Two road wheels of a tracked vehicle hang on a rocker made of two equal side plates. Design the plate. Datum: the rocker's pivot, x along the track, z up.
- A bronze bush presses into the plate at the pivot, nominal seat 15.
- The wheel axles end at (±53, −20), each held by an M6 screw.
- The rocker must swing 20° each way and then stop. A fixed 12 mm pin crosses above it at (0, 19), and may serve as the stop.
- Below, the track's lug tips pass at z −35.
- Load: 1,300 N on the rocker, so 650 N on each plate, shared equally by the wheels.
- Mud, stones and water.
- 1,600 a year.

At this number a flat plate from the laser is enough: 4 mm S355, with the bush seat reamed afterwards, then painted.

The pin above the pivot can do the stopping, so the plate has two ears of 4 mm radius, 16 from the pivot. Ear and pin touch when their centres are 10 apart, which is 31.75° between them as seen from the pivot. Adding the 20° of swing would put each ear at 51.75° from upright. Hollows of 7.2 mm radius between the ears let the pin pass. Their centres lie 20 from the pivot, and the pin meets a hollow's wall 1.95° past its centre. With the ears at 51.75° and the hollows at 17°, that would be at 19°, before the pin reaches the ear and 1° short of the swing. So ears and hollows both sit 1.05° further from upright, at 52.8° and 18.05°; the pin then stops the rocker at 20°, against the hollow's wall.

The ends have an 11 mm radius round the axles, so they reach z −31 and clear the lugs by 4. Between the wheels the lower edge arches up to z −27, which gives the track more room there.

Each axle loads a plate with 325 N. Across the lightening slots the plate is still 31 to 39 high, and bending there stays near 10 MPa. The bush seat sees 650 / (15 × 4) = 11 MPa.

The part in build123d (millimetres):

```python
"""Rocker plate, drawn flat from its pivot: x along the track, y up (the brief's z), thickness along z."""

import math
from build123d import *

def toward(point, length, angle):
    return point[0] + length * math.cos(math.radians(angle)), point[1] + length * math.sin(math.radians(angle))


def bearing_of(start, end):
    return math.degrees(math.atan2(end[1] - start[1], end[0] - start[0]))


ROCKER_HALF, ROCKER_DROP, ROCKER_SWING, TIE_RISE = 53, 20, 20, 19
B6202 = (15, 35, 11, 21.4)
ROCKER_THICK = 4
CROSS_D = 20
ROCKER_BUSH_D = 15
CUT_PLAY = 0.4  # of a shaft or bolt in a laser-cut hole
EDGE_BREAK = 0.3  # brushed onto the open edges of sheet that is too large for the tumbler
CROSS_HOLE, AXLE_HOLE, EYE_BOLT_HOLE = (size + CUT_PLAY for size in (CROSS_D, B6202[0], 8))
PIN_D = 12
M6 = 6.6


def tangents(circles):
    """A line laid anticlockwise round circles (x, y, r); a negative r is a hollow. Gives the normal with which it leaves each one."""
    return [bearing_of(a, b) - math.degrees(math.acos((a[2] - b[2]) / math.dist(a[:2], b[:2]))) for a, b in zip(circles, circles[1:] + circles[:1])]


def outline(circles):
    """The face inside that line."""
    normals, edges = tangents(circles), []
    for k, circle in enumerate(circles):
        radius, following = circle[2], circles[(k + 1) % len(circles)]
        enter, leave = normals[k - 1], normals[k]
        if radius:
            sweep = (leave - enter) % 360 - (360 if radius < 0 else 0)
            edges.append(Edge.make_three_point_arc(*(toward(circle, radius, enter + sweep * f) for f in (0, 0.5, 1))))
        edges.append(Edge.make_line(toward(circle, radius, leave), toward(following, following[2], leave)))
    return Face(Wire(edges))


def slot(start, end, width):
    return outline([(*start, width / 2), (*end, width / 2)])


def cut_edges(sheet):
    """The edges round both sides of a flat or folded sheet: each side is followed across its bends."""
    faces, edges = sheet.faces().sort_by(SortBy.AREA), []
    sides = list(faces[-2:])
    for face in sides:
        for edge in face.outer_wire().edges():
            beyond = next(other for other in faces if other != face and edge in other.edges())
            if face.normal_at(edge @ 0.5).dot(beyond.normal_at(edge @ 0.5)) < 0.5:
                edges.append(edge)
            elif beyond not in sides:
                sides.append(beyond)
    return edges


def window_edges(sheet):
    """The edges of a flat sheet's windows and large holes; those of screws, studs and shafts stay square."""
    wires = [wire for face in sheet.faces().sort_by(SortBy.AREA)[-2:] for wire in face.inner_wires()]
    return [edge for wire in wires for edge in wire.edges() if not edge.is_closed or edge.radius > CROSS_HOLE / 2 + 1]


def plate(shape, thickness, windows=(), holes=(), brushed=False):
    """A flat plate: an outline, less windows and round holes (place, size)."""
    with BuildPart() as part:
        with BuildSketch():
            add(shape)
            for window in windows:
                add(window, mode=Mode.SUBTRACT)
            for place, size in holes:
                with Locations(place):
                    Circle(size / 2, mode=Mode.SUBTRACT)
        extrude(amount=thickness)
        if brushed:
            chamfer(cut_edges(part) + window_edges(part), EDGE_BREAK)
    return part.part


ROCKER_EAR, ROCKER_EAR_R = 16, 4  # the fixed pin stops against the hollows beside the ears
STOP_TURN = 1.05  # ears and hollows are turned outward by this angle, so that the pin meets the hollows at 20 degrees and not at 19
EAR_ANGLE = ROCKER_SWING + STOP_TURN + math.degrees(math.acos((TIE_RISE**2 + ROCKER_EAR**2 - (ROCKER_EAR_R + PIN_D / 2) ** 2) / (2 * TIE_RISE * ROCKER_EAR)))

right = [(ROCKER_HALF, -ROCKER_DROP, 11), (*toward((0, 0), ROCKER_EAR, 90 - EAR_ANGLE), ROCKER_EAR_R)]
saddle = [(*toward((0, 0), TIE_RISE + 1, 90 - ROCKER_SWING + 3 - STOP_TURN), -PIN_D / 2 - 1.2)]
shape = outline([(0, -87, -60), *right, *saddle, (0, 0, 12.5), *((-x, y, r) for x, y, r in (right + saddle)[::-1])])
windows = [slot((way * 19, -12), (way * 36, -17), 8) for way in (1, -1)]

result = plate(shape, ROCKER_THICK, windows, [((0, 0), ROCKER_BUSH_D), *(((way * ROCKER_HALF, -ROCKER_DROP), M6) for way in (1, -1))])
```
